A hardened 3 mm pin carries two gears in a servo, and its ends stand in glass-filled nylon. Pressed straight into the nylon, it would work loose. We want one bush that serves at both ends, 60,000 a year.

The lower end of the pin is knurled to 3.04 mm over 2.5 mm and must be held fast. The upper end is ground to 2.97 mm and has to slide in when the lid is closed. Side loads at stall are 280 N below and 400 N above; keep the nylon under 40 MPa.

The nylon bosses are 8.4 mm across and need at least 1.5 mm of wall. Up to 3.8 mm of length is available. Steel gears, greased, rub on the bush's end face at up to 3,460 rpm.

Bare, the pin would press the nylon with 400 / (3 × 3) = 44 MPa. A bush 5 mm across and 3 mm long bears on about 2.3 mm at the upper end: it stands 0.1 mm proud of the nylon, and the hole's lead-in and the bush's own far chamfer take 0.3 mm each. That brings the pressure down to 400 / (5 × 2.3) = 35 MPa and leaves 1.7 mm of wall in the boss.

Brass suits both of its duties. It gives way to the pin's knurl, and it is a good thrust face for a greased steel gear. It's also quick to turn from bar.

One reamed 3 mm bore serves both ends: the knurl grips it by 0.04 mm, and the ground end slides in with 0.03 mm of play. The 3 mm length covers the whole knurl.

Outside, the bush is knurled to 5.06 mm for a press fit in a 5 mm hole. All edges have 0.3 mm chamfers, so it can go in either end first and the pin finds its way.

CAD program (OpenSCAD, mm):

```openscad
// Shaft bush.

$fn = 96;

LEAD_IN = 0.3;
SHAFT_D = 3;
BUSH_D = 5;
BUSH_L = 3;
BUSH_GRIP = 0.06;

// A turned ring with a chamfered bore; outside runs from z = 0 up to the length.
module ring(bore_d, length, outside, edge = LEAD_IN) {
    r = bore_d / 2;
    rotate_extrude()
        polygon(concat(
            [[r, edge], [r + edge, 0]],
            outside,
            [[r + edge, length], [r, length - edge]]
        ));
}

function rim(d, z0, z1, edge) = [
    [d / 2 - edge, z0],
    [d / 2, z0 + edge],
    [d / 2, z1 - edge],
    [d / 2 - edge, z1]
];

ring(SHAFT_D, BUSH_L, rim(BUSH_D + BUSH_GRIP, 0, BUSH_L, LEAD_IN));
```
